A bottle travels between a dosing bay and a robot's cell on a motor-driven slide, but the slide itself has to stay in the bay. This part reaches from one to the other. Take the bottle's axis as datum, with x pointing along the travel toward the slide. The slide's carriage is centred at x = 140 mm, has a 50 mm square top and four M4 threads on a 30 mm square. At the datum a load cell of 70 × 84 mm is fixed from below by four M3 screws at x ±26 and y ±32 mm. Load cell, seat and bottle weigh 0.53 kg. A loose drip tray, 50 mm wide, lies on top from x = 39 mm on. The wall's slot leaves 85 mm to each side. Sag must not disturb weighing. One for each of 12 kiosks a year.

Nothing asks for a step in height between load cell and carriage, so a flat plate laid on the carriage is enough: 3 mm DC01, cut by laser and painted, with no bend to put the scale out of level.

The plate follows its neighbours. It is 90 mm wide under the load cell, to back it fully, and narrows to 50 mm toward the carriage, the width of carriage and tray.

From the carriage's edge the load hangs 115 mm out: 5.2 N × 0.115 m = 0.6 N m. On the narrow part, 50 × 3²/6 = 75 mm³, that is 8 MPa, and the end sinks about 0.1 mm. The sag is steady, so the scale's zero takes it up. Clearance holes of 3.4 and 4.5 mm let load cell and carriage be lined up before tightening.

The model, in FreeCAD:

```python
"""Carrier."""

import FreeCAD as App
import Part
from FreeCAD import Vector

CLEAR = {2: 2.2, 2.5: 2.7, 3: 3.4, 4: 4.5, 5: 5.5, 6: 6.6, 8: 9}
PLATE = 3
CARRIER_REACH = 140
CARRIAGE_SCREWS = [(x, y) for x in (-15, 15) for y in (-15, 15)]
SCALE_SCREWS = [(x, y) for x in (-26, 26) for y in (-32, 32)]


def outline(points, thickness):
    """A plate through points (x, y); a third number rounds that corner."""
    corners = [Vector(p[0], p[1], 0) for p in points]
    plate = Part.Face(Part.makePolygon(corners + corners[:1])).extrude(Vector(0, 0, thickness))
    for p in points:
        if len(p) > 2 and p[2]:
            middle = Vector(p[0], p[1], thickness / 2)
            edges = [e for e in plate.Edges if e.CenterOfMass.distanceToPoint(middle) < 1e-4]
            plate = plate.makeFillet(p[2], edges)
    return plate


def holes(spots, diameter):
    """Through holes along z."""
    return [Part.makeCylinder(diameter / 2, PLATE + 2, Vector(x, y, -1)) for x, y in spots]


def moved(spots, at):
    return [(at[0] + x, at[1] + y) for x, y in spots]


carrier = outline([(-40, -45, 6), (40, -45, 6), (80, -25, 20), (CARRIER_REACH + 25, -25, 6), (CARRIER_REACH + 25, 25, 6), (80, 25, 20), (40, 45, 6), (-40, 45, 6)], PLATE)
carrier = carrier.cut(holes(SCALE_SCREWS, CLEAR[3]))
carrier = carrier.cut(holes(moved(CARRIAGE_SCREWS, (CARRIER_REACH, 0)), CLEAR[4]))

result = carrier
Part.show(result)
```
